A breaker's contacts are snapped shut by a spring-driven toggle of two links. This is the link between the toggle's knee and the crank that turns the contacts.

- Knee pin: 4 mm, hardened and ground. It is fixed in the upper link, a U whose legs leave 3.4 mm between them; this link works in there.
- Crank pin: 3 mm, fixed in a fork with a slot 6.4 mm wide.
- Distance between the two pins: 12 mm.
- Both joints turn freely. Play in them is lost from the contacts' travel, so it must be small.
- Load: an estimated 210 N along the link as the contacts touch (6.0 N m on the crank, whose axis lies 29 mm from the link's line), applied with a snap.
- Room: 6 mm round each pin's centre.
- Greased once, for life, indoors.
- Yearly need: 18,000.

With both pins fixed in their neighbours, all the turning happens in this link's two eyes. They matter more than its outline, which is a plain slot shape, 8.5 mm wide with round ends.

I blank it from 3 mm C45 steel, which leaves 0.2 mm on each side in the upper link. Beside the 4 mm hole there remain (8.5 − 4) × 3 = 13.5 mm², so 210 N gives 16 MPa. The smaller pin bears on 3 × 3 mm with 23 MPa. Both are low, which leaves room for the shock of the snap.

Blanked holes are torn over part of their depth and would wear loose. Both eyes are therefore drilled and reamed in one jig, 0.03 mm over their pins, which also keeps the 12 mm between them true. Tumbling takes off the burrs, and a phosphate coat holds the grease.

The model, in build123d:

```python
"""Lower link."""

from build123d import *

HEIGHT = 2286
LINK_T = 3
LOWER_LINK = 12
LINK_R = 4.25
KNEE_PIN = (4, 23)
CRANK_PIN = (3, 16)
RUNNING = 0.03
CUT = Mode.SUBTRACT


def circles(plane, spots, d):
    with BuildSketch(plane) as pattern:
        with Locations(*spots):
            Circle(d / 2)
    return pattern.sketch


def across(sketch, length, mode=Mode.ADD, draft=0):
    """Extrudes a sketch evenly to both sides of its plane."""
    extrude(sketch, amount=length / 2, both=True, taper=draft, mode=mode)


def pierce(sketch):
    """Cuts a sketch through all."""
    across(sketch, 2 * HEIGHT, CUT)


with BuildPart() as link:
    with BuildSketch(Plane.XZ) as blank:
        with Locations((0, LOWER_LINK / 2)):
            SlotCenterToCenter(LOWER_LINK, 2 * LINK_R, rotation=90)
    across(blank.sketch, LINK_T)
    pierce(circles(Plane.XZ, [(0, 0)], CRANK_PIN[0] + RUNNING))
    pierce(circles(Plane.XZ, [(0, LOWER_LINK)], KNEE_PIN[0] + RUNNING))

result = link.part
```
